This is the upper of two plates that hold the four arms of a 38 kg spraying drone, and it carries the electronics; 3,000 are needed a year. From its centre, with y to the rear, the arm roots lie on the diagonals with M5 threads at 101 and 143 mm out and 25.5 mm to each side; cover brackets take M3 screws at (±133, ±30), a driver must reach screws below at (±30, ±112), and hands must reach cable plugs below at (±40, ±40), while a 54 × 76 mm flight controller sits in the middle, a 60 × 44 mm hub at y = -76, a 52 × 66 mm radio at y = 84 and a 30 × 44 mm power module at x = 108. At full thrust each arm pushes inward along its diagonal with 2.5 kN, and the cover leaves room to x = ±146, y = -134 and 155 mm along the diagonals.

Everything mates in one plane, so a flat sheet does the job, and laser cutting needs no tool at 3,000 a year. I use 2 mm 5052-H32, anodised against spray. Two openings of 50 × 104 mm at x = ±59 give access to the plugs. They leave a middle land 68 mm wide for the flight controller and a land at each side, the right one for the power module.

Those lands carry the arms' push. Two arms give 2 × 2.5 × 0.71 = 3.6 kN across about 180 mm of width, so 10 MPa. A 2 mm strip 104 mm long buckles at 21 MPa even with hinged ends, so the thickness holds. The openings have 12 mm corner radii to keep the stress low there.

Sixteen 5.5 mm holes take the arm screws, four 3.4 mm holes the brackets, and four 7 mm holes let the driver through. The outline, 286 × 263 mm, follows the cover's bevelled corners.

The model, in FreeCAD:

```python
"""Deck."""

import math

import FreeCAD as App
import Part
from FreeCAD import Vector

ARM_ANGLES = (-135, -45, 45, 135)
CLEAR = {3: 3.4, 4: 4.5, 5: 5.5, 6: 6.6}  # clearance holes
RIM_SCREW_Y = 30
SHELL_BOSSES = [(sx * 30, sy * 112) for sx in (-1, 1) for sy in (-1, 1)]
PLATE_T = 2
DECK_PLAN = [(40, -126), (84, -132), (132, -84), (143, -42), (143, 42), (132, 84), (84, 132), (40, 126)]
DECK_OPENING_X, DECK_OPENING, DRIVER_D = 59, (50, 104), 7
ROOT_SCREWS = [(x, y) for x in (101, 143) for y in (-25.5, 25.5)]
LUG_X = 133


def outline(points, corner):
    """A closed outline, with its corners rounded."""
    points = [Vector(x, y, 0) for x, y in points]
    arcs = []
    for i, p in enumerate(points):
        u = (points[i - 1] - p).normalize()
        v = (points[(i + 1) % len(points)] - p).normalize()
        half = u.getAngle(v) / 2
        setback = corner / math.tan(half)
        middle = p + (u + v).normalize() * (corner / math.sin(half) - corner)
        arcs.append((p + u * setback, middle, p + v * setback))
    edges = []
    for i, (start, middle, end) in enumerate(arcs):
        edges.append(Part.Arc(start, middle, end).toShape())
        edges.append(Part.LineSegment(end, arcs[(i + 1) % len(arcs)][0]).toShape())
    return Part.Face(Part.Wire(edges))


def panel(width, height, corner, at=(0, 0)):
    x, y = at
    w, h = width / 2, height / 2
    return outline([(x - w, y - h), (x + w, y - h), (x + w, y + h), (x - w, y + h)], corner)


def discs(d, places):
    return [Part.makeCylinder(d / 2, PLATE_T, Vector(x, y, 0)) for x, y in places]


def both_sides(half):
    """A plan from its right half."""
    return [*half, *((-x, y) for x, y in half[::-1] if x)]


TURNS = [App.Rotation(Vector(0, 0, 1), a) for a in ARM_ANGLES]


def spot(turn, x, y):
    p = turn.multVec(Vector(x, y, 0))
    return round(p.x, 3), round(p.y, 3)


ROOT_HOLES = [spot(turn, *p) for turn in TURNS for p in ROOT_SCREWS]
LUG_HOLES = [(s * LUG_X, s * y) for s in (1, -1) for y in (-RIM_SCREW_Y, RIM_SCREW_Y)]

deck = outline(both_sides(DECK_PLAN), 6).extrude(Vector(0, 0, PLATE_T))
for x in (-DECK_OPENING_X, DECK_OPENING_X):
    deck = deck.cut(panel(*DECK_OPENING, 12, at=(x, 0)).extrude(Vector(0, 0, PLATE_T)))
deck = deck.cut(discs(CLEAR[5], ROOT_HOLES))
deck = deck.cut(discs(CLEAR[3], LUG_HOLES))
deck = deck.cut(discs(DRIVER_D, SHELL_BOSSES))  # to reach the lower shell's screws

result = deck
Part.show(result)
```
